This part hangs under the platen of a wafer prober and guides it on one of three fixed posts, while a belt-driven screw does the lifting.

Datum: the post's axis and the flat face under the platen. A 19 mm pulley fills the first 14 mm below that face. Its belts must get out sideways. Seen from above, from +x, they leave at 45° and 90° on the first post, at 9°, 270° and 279° on the second and at 141° on the third. Their runs lie up to 8.1 mm beside those lines. One design must suit all three posts.

Below the pulley sits a bronze guide bush, 30.04 mm across and 28 mm long, ending 42 mm below the face. An M8 dog-point screw, 16 mm long, limits the travel. It points inward from +y, 34 mm below the face, with its tip 9.5 mm from the axis.

The platen leaves 55 mm across down to 13 mm below its face, and 58 mm from there on. The platen can be drilled from above. 450 a year, indoors.

The guide has to hang 14 mm below the platen with belts passing through the gap. I turn a sleeve from 6061 bar and leave four pillars standing on it, milled from the solid, so that guide and supports are one stiff piece.

The pillars stand at 45° to the axes on a 21 mm radius and are just under 7 mm thick. There every belt run misses them, the closest by about 0.9 mm. They are 16 mm long: 14 mm for the pulley and 2 mm that enter seats in the platen and locate the sleeve. Each is tapped M3 from above, and the screws find 9 mm of thread.

The body is 57 mm across and 28 mm high, with a 30 mm bore into which the bush is pressed. Its 13.5 mm wall gives the M8 stop screw 10.5 mm of thread and hides its outer end. The outside is painted.

The part in CadQuery (millimetres):

```python
"""Post sleeve. The belts pass between its four pillars.
The post's axis is x = y = 0. z counts upward from the soles of the prober's feet, so the flat face under the platen lies at z = 254."""

from math import cos, radians, sin
import cadquery as cq


def polar(radius, *angles):
    return [(radius * cos(radians(a)), radius * sin(radians(a))) for a in angles]


RUN = 0.04
PLATEN_BOSS = 254
POST_BUSH_D = 30
PILLAR_SEAT = 2
CAP_SCREWS = polar(21, 45, 135, 225, 315)
SLEEVE_D = 57
SLEEVE_BOTTOM = 212
PILLAR_D = 7
PULLEY_Z = 240
LIFT_STOP_Z = 220
STOP_SCREW = (8, 16)


def turned(profile):
    """Revolves a profile of (diameter, z) about an upright axis."""
    return (
        cq.Workplane("XZ")
        .polyline([(d / 2, z) for d, z in profile])
        .close()
        .revolve(360, (0, 0, 0), (0, 1, 0))
    )


def post_sleeve_blank(top):
    return turned([
        (POST_BUSH_D, SLEEVE_BOTTOM + 1),
        (POST_BUSH_D + 1, SLEEVE_BOTTOM),
        (SLEEVE_D - 2, SLEEVE_BOTTOM),
        (SLEEVE_D, SLEEVE_BOTTOM + 1),
        (SLEEVE_D, top),
        (POST_BUSH_D, top),
    ])


pillars = (
    cq.Workplane("XY", origin=(0, 0, PULLEY_Z))
    .pushPoints(CAP_SCREWS)
    .circle((PILLAR_D - RUN) / 2)
    .extrude(PLATEN_BOSS + PILLAR_SEAT - PULLEY_Z)
)
screw_bores = (
    cq.Workplane("XY", origin=(0, 0, PLATEN_BOSS - 9))
    .pushPoints(CAP_SCREWS)
    .circle(3 / 2)
    .extrude(PILLAR_SEAT + 9)
)
stop_bore = (
    cq.Workplane("XZ", origin=(0, 0, LIFT_STOP_Z))
    .circle(STOP_SCREW[0] / 2)
    .extrude(-SLEEVE_D)
)

result = post_sleeve_blank(PULLEY_Z).union(pillars).cut(screw_bores).cut(stop_bore)
```
